A 5.9 kg benchtop centrifuge stands on this tray, which carries its drive and mains parts. In mm: x rearward and y left from the rotor's axis, z up from the bench.
- Feet: under z 6 at (-108, ±82), (57, ±82).
- On z 8.5: M5 guard posts (±48, ±48); M4 motor mounts, radius 55 at 0°, 120°, 240°; M4 brake resistor (-52, 80), (36, 80), about 1.5 kJ a stop.
- Board: z 16, (-154, ±65), (-68, ±65). Drip shield: z 27, (-138, ±76), shedding spills at y ±82.
- Motor draws air from below through a plate at z 23.5, which sways.
- Rocker hole 28.4 x 11: right wall, x 17, z 20.5. Inlet hole 27.4 x 31.4: rear, y -68, z 55.
- Housing skirt's inside: 271.8 x 206.8 at z 36, centre x -31.5; M4 side screws at x -81 and 55, z 23.5.
- Three earth wires end here.
- 4,000 a year.

One part has to carry the machine, earth it and cool the brake resistor. Die-cast A380 does all three, and 4,000 a year pays for the die.

The floor is 2.5 mm thick, with a 5 mm rib on each side of the motor. The resistor lies flat on it. About 0.36 kg of floor takes up a stop with 1,500 / (0.36 x 960) = 4 °C of warming. The walls lean 4° outside and 2° inside, so the casting leaves the die.

Five 46 x 4 mm slots let in the motor's air. A round duct leads it up and ends 2 mm below the motor's plate, so the swaying drive has room.

Bosses for feet, board and shield are cored to 3.1 mm, and 3.5 mm screws cut their own threads there. The earth bosses are drilled and tapped M4. Two 5.5 mm drains lie just beyond the shield's ends, beside the board. A panel 40 mm high rises from the rear rim for the inlet.

The model, in FreeCAD:

```python
"""Base."""

import math

import FreeCAD as App
import Part
from FreeCAD import Vector


def tan(degrees):
    return math.tan(math.radians(degrees))


def polar(radius, degrees):
    return radius * math.cos(math.radians(degrees)), radius * math.sin(math.radians(degrees))


def mirrored(*points):
    return [(x, side * y) for x, y in points for side in (1, -1)]


FRONT = -170
REAR = 107
WIDTH = 212
SKIRT_R = 14
LENGTH, MIDDLE = REAR - FRONT, (FRONT + REAR) / 2
WALL, DRAFT = 2.5, 1
PILOT = 3.1  # cored for 3.5 tapping screws in cast aluminium
FOOT_H, RIM_Z, TRAY_DRAFT, TRAY_IN, TRAY_WALL = 6, 36, 4, WALL + 0.7, 2.8
FLOOR_Z = FOOT_H + WALL
FEET = mirrored((-108, 82), (57, 82))
SIDE_SCREWS = mirrored((-81, 1), (55, 1))
SIDE_SCREW_Z = 23.5
ROCKER_X, ROCKER_Z, ROCKER_HOLE = 17, 20.5, (28.4, 11)
INLET_Y, INLET_Z, INLET_HOLE = -68, 55, (27.4, 31.4)  # IEC 60320 C14 with fuse drawer
INLET_X, INLET_DRAFT = REAR - TRAY_IN, 0.7
BOARD_X = -111
BOARD_Z = 16
BOARD_HOLES = mirrored((-43, 65), (43, 65))
SHIELD_X = -138
SHIELD_Z = 27
SHIELD_SCREWS, DRAINS = mirrored((SHIELD_X, 76)), mirrored((SHIELD_X, 88))
BRAKE = (-8, 80)
BRAKE_HOLES = [(-44, 0), (44, 0)]
BRAKE_SCREWS = [(BRAKE[0] + x, BRAKE[1] + y) for x, y in BRAKE_HOLES]
EARTH_SCREWS, EARTH_Z, EARTH_DEPTH = [(84, -30), (84, 30), (84, 55)], 20, 9.5
MOUNTS = [polar(55, a) for a in (0, 120, 240)]
MOUNT_H = 15
PLATE_Z = FLOOR_Z + MOUNT_H
DUCT_D = 68
BOWL_POSTS = mirrored((48, 48), (-48, 48))
UP = Vector(0, 0, 1)


def on_side(x, z, side):
    """The place on the tray's outer wall, with Z pointing outward."""
    y = WIDTH / 2 - TRAY_IN - (RIM_Z - z) * tan(TRAY_DRAFT)
    return App.Placement(Vector(x, side * y, z), App.Rotation(UP, Vector(0, side, -tan(TRAY_DRAFT))))


SIDE_PLACES = [on_side(x, SIDE_SCREW_Z, side) for x, side in SIDE_SCREWS]


def copies(shape, places):
    """The shape at each of these places."""
    return [shape.translated(Vector(*p)) for p in places]


def rounded_rectangle(length, width, radius, z):
    """A centred wire with round corners at height z."""
    x, y = length / 2 - radius, width / 2 - radius
    centres = [(x, y), (-x, y), (-x, -y), (x, -y)]
    arcs = [Part.makeCircle(radius, Vector(cx, cy, z), UP, 90 * i, 90 * (i + 1))
            for i, (cx, cy) in enumerate(centres)]
    edges = []
    for i, arc in enumerate(arcs):
        following = arcs[(i + 1) % 4]
        edges += [arc, Part.makeLine(arc.Vertexes[-1].Point, following.Vertexes[0].Point)]
    return Part.Wire(edges)


def pad(length, width, root, end, corner=0.5, draft=DRAFT):
    """A drafted block that has these sizes at its end and grows toward its root."""
    more = abs(end - root) * tan(draft)
    return Part.makeLoft([
        rounded_rectangle(length + 2 * more, width + 2 * more, corner + more, root),
        rounded_rectangle(length, width, corner, end),
    ], True, True)


def boss(d, root, end, draft=DRAFT):
    """A drafted pin of diameter d at its end."""
    height = abs(end - root)
    return Part.makeCone(d / 2 + height * tan(draft), d / 2, height,
                         Vector(0, 0, root), Vector(0, 0, end - root))


def slot(x, length, width):
    """A slot along Y through the floor."""
    r, y = width / 2, (length - width) / 2
    wire = Part.Wire([
        Part.makeCircle(r, Vector(x, y, FOOT_H), UP, 0, 180),
        Part.makeLine(Vector(x - r, y, FOOT_H), Vector(x - r, -y, FOOT_H)),
        Part.makeCircle(r, Vector(x, -y, FOOT_H), UP, 180, 360),
        Part.makeLine(Vector(x + r, -y, FOOT_H), Vector(x + r, y, FOOT_H)),
    ])
    return Part.Face(wire).extrude(Vector(0, 0, WALL))


def level(shape, z):
    return [e for e in shape.Edges
            if abs(e.CenterOfMass.z - z) < 0.01 and all(abs(v.Z - z) < 0.01 for v in e.Vertexes)]


def base_casting():
    length, width, radius = LENGTH - 2 * TRAY_IN, WIDTH - 2 * TRAY_IN, SKIRT_R - TRAY_IN
    tray = pad(length, width, FOOT_H, RIM_Z, radius, -TRAY_DRAFT)
    tray = tray.makeFillet(5, level(tray, FOOT_H))
    pocket = pad(length - 2 * TRAY_WALL, width - 2 * TRAY_WALL, FLOOR_Z, RIM_Z, radius - TRAY_WALL, -2)
    pocket = pocket.makeFillet(3, level(pocket, FLOOR_Z))
    casting = tray.cut(pocket).translated(Vector(MIDDLE, 0, 0))

    # panel for the inlet
    panel = pad(TRAY_WALL - 80 * tan(INLET_DRAFT), 40, RIM_Z, RIM_Z + 40, draft=INLET_DRAFT)
    added = copies(panel, [(INLET_X - TRAY_WALL / 2, INLET_Y)])
    # land of the gate
    added += copies(pad(1.3, 72, RIM_Z, RIM_Z - 2), [(FRONT + TRAY_IN + 0.7, 0)])
    board_screws = [(BOARD_X + x, y) for x, y in BOARD_HOLES]
    for places, top in ((FEET, 14), (board_screws, BOARD_Z), (SHIELD_SCREWS, SHIELD_Z), (EARTH_SCREWS, EARTH_Z)):
        added += copies(boss(7.5, FLOOR_Z, top, 2), places)
    added += copies(pad(130, 2, FLOOR_Z, FLOOR_Z + 5, 0.9, 3), mirrored((10, 61)))  # floor ribs
    duct = boss(DUCT_D, FLOOR_Z, PLATE_Z - 2, 2)  # leads room air to the motor's fan
    added.append(duct.cut(boss(DUCT_D - 5.5, PLATE_Z - 2, FLOOR_Z, 2)))
    casting = casting.multiFuse(added).removeSplitter()
    casting = casting.makeFillet(1, [
        e for e in level(casting, FLOOR_Z)
        if abs(e.CenterOfMass.y) < 90 and FRONT + 10.5 < e.CenterOfMass.x < REAR - 14
    ])

    holes = copies(boss(PILOT, FOOT_H, 14), FEET)
    holes += copies(boss(PILOT, 0, -8.6),
                    [(*p, BOARD_Z) for p in board_screws] + [(*p, SHIELD_Z) for p in SHIELD_SCREWS])
    for places, r in ((BOWL_POSTS + DRAINS, 2.75), (MOUNTS + BRAKE_SCREWS, 2.25)):
        holes += copies(Part.makeCylinder(r, WALL, Vector(0, 0, FOOT_H)), places)
    holes += [slot(x, 46, 4) for x in (-16, -8, 0, 8, 16)]  # air inlets
    holes.append(Part.makeBox(
        ROCKER_HOLE[0], 10, ROCKER_HOLE[1],
        Vector(ROCKER_X - ROCKER_HOLE[0] / 2, -WIDTH / 2, ROCKER_Z - ROCKER_HOLE[1] / 2)))
    holes.append(Part.makeBox(
        10, INLET_HOLE[0], INLET_HOLE[1],
        Vector(INLET_X - 5, INLET_Y - INLET_HOLE[0] / 2, INLET_Z - INLET_HOLE[1] / 2)))
    return casting.cut(holes)


side_hole = Part.makeCylinder(2.75, 8, Vector(0, 0, -4))
screw_holes = [side_hole.transformed(place.toMatrix()) for place in SIDE_PLACES]
screw_holes += copies(Part.makeCylinder(2, EARTH_DEPTH, Vector(0, 0, EARTH_Z - EARTH_DEPTH)), EARTH_SCREWS)

result = base_casting().cut(screw_holes).removeSplitter()
Part.show(result)
```
